Between a stirrer's printed housing and the metal plate on top of it goes a closing layer, 20 a year.

- The housing is 100 mm square with 8 mm corner radii, of a plastic that softens at about 70 °C. The plate above is held at up to 50 °C, and heat should not pass down freely.
- M3 screws rise through it at (±43, ±43) mm from the centre. Two pegs, 3.7 mm across and 4 mm high, stand at (-8, -45) and (24, 45) and must still enter the plate by at least 1.5 mm.
- Two strong magnets turn 1.6 mm below its underside at up to about 1,200 rpm and drive a stir bar above the plate. Their field must pass without loss or drag, and every millimetre of distance weakens it.
- It carries plate and vessel, about 0.7 kg, along the housing's walls.

A turning field rules out metal: even aluminium would brake the magnets with eddy currents, as any conductor does. Acetal sheet does not conduct, insulates against the plate's heat and is still stiff enough at 50 °C.

I take it 2 mm thick. That leaves 2 mm of each peg for the plate and adds little to the magnets' distance. The load of 7 N runs straight down into walls and screw columns, so the sheet hardly bends.

The outline follows the housing, 100 mm square with 8 mm corners. Four 3.4 mm holes clear the screws, and two 4 mm holes drop over the pegs, which sit off-centre and so fix which way round it goes. All of that is a flat contour, so the laser cuts it in one pass with no further work.

CAD program (FreeCAD, mm):

```python
"""Stirrer lid."""

import FreeCAD as App
import Part
from FreeCAD import Vector

M3 = 3
CLEAR = {M3: 3.4}
PEG_HOLE_D = 4
CASE = 100
CASE_CORNER = 8
LID_T = 2
COLUMN_PITCH = 86
PEGS = [(-8, -45), (24, 45)]

lid = Part.makeBox(CASE, CASE, LID_T, Vector(-CASE / 2, -CASE / 2, 0))
corners = [e for e in lid.Edges if e.BoundBox.ZLength > LID_T / 2]
lid = lid.makeFillet(CASE_CORNER, corners)

holes = [
    Part.makeCylinder(CLEAR[M3] / 2, LID_T + 2, Vector(x, y, -1))
    for x in (-COLUMN_PITCH / 2, COLUMN_PITCH / 2)
    for y in (-COLUMN_PITCH / 2, COLUMN_PITCH / 2)
]
holes += [Part.makeCylinder(PEG_HOLE_D / 2, LID_T + 2, Vector(x, y, -1)) for x, y in PEGS]
lid = lid.cut(holes)

result = lid
Part.show(result)
```
